Fingers must not reach the fan under a cabinet drive, and nor should anything thicker than 4 mm. The guard lies on the fan's intake side and should cost little air.

From the fan's centre: the frame is 40 mm square with 3.5 mm holes on a 32 mm square. Blades turn between a 21 mm hub and a 37.4 mm throat. The hub runs only 0.5 mm behind the frame's face, so nothing may stand in from there.

Two M3 × 20 screws in opposite corners hold guard and fan together. The fan is 10 mm thick, and the threads behind it need at least 6 mm of screw. About 10 mm is free below the fan.

The drive contains mains voltage, so anything on it must not feed a flame. Air is at up to 50 °C. Quantity: 10,000 a year.

The guard is a flat grille, so a plain two-plate mould without slides makes it. PC-ABS V0 puts itself out and doesn't conduct, which a wire grille would.

It has the fan's own 40 mm outline and is 2 mm thick. The screws then keep 8 mm for their threads. The inner face is flat, because the hub turns 0.5 mm behind it.

Three ring-shaped openings are each 3.4 mm wide, under the 4 mm allowed. The rings between them are 1.6 mm wide, and four spokes of 2 mm tie them to the frame. About 70 % of the area swept by the blades stays open. The solid disc in the middle lies in front of the hub, where no air passes anyway.

All four corners have 3.4 mm holes though only two screws are used, so the guard fits whichever way it is turned.

The model, in FreeCAD:

```python
"""Fan guard."""

import FreeCAD as App
import Part
from FreeCAD import Vector

FAN = 40
FAN_PITCH = 32
GUARD_T = 2
Z = Vector(0, 0, 1)


def corners(w, h):
    return [(s * w / 2, t * h / 2) for s in (-1, 1) for t in (-1, 1)]


def disc(r):
    # the seam lies under a spoke
    return Part.makeCylinder(r, GUARD_T).rotated(Vector(), Z, 45)


def spokes(r0, r1, width, count, start=0):
    bar = Part.makeBox(r1 - r0, width, GUARD_T, Vector(r0, -width / 2, 0))
    return [bar.rotated(Vector(), Z, start + i * 360 / count) for i in range(count)]


guard = Part.makeBox(FAN, FAN, GUARD_T, Vector(-FAN / 2, -FAN / 2, 0))
guard = guard.makeFillet(3, [e for e in guard.Edges if abs(e.Length - GUARD_T) < 1e-6])
for r in (18.5, 13.5, 8.5):
    guard = guard.cut(disc(r))
    guard = guard.fuse(disc(r - 3.4))
guard = guard.fuse(spokes(2, FAN / 2 - 0.5, 2, 4, 45))
for x, y in corners(FAN_PITCH, FAN_PITCH):
    guard = guard.cut(Part.makeCylinder(1.7, GUARD_T, Vector(x, y, 0)))

result = guard.removeSplitter()
Part.show(result)
```
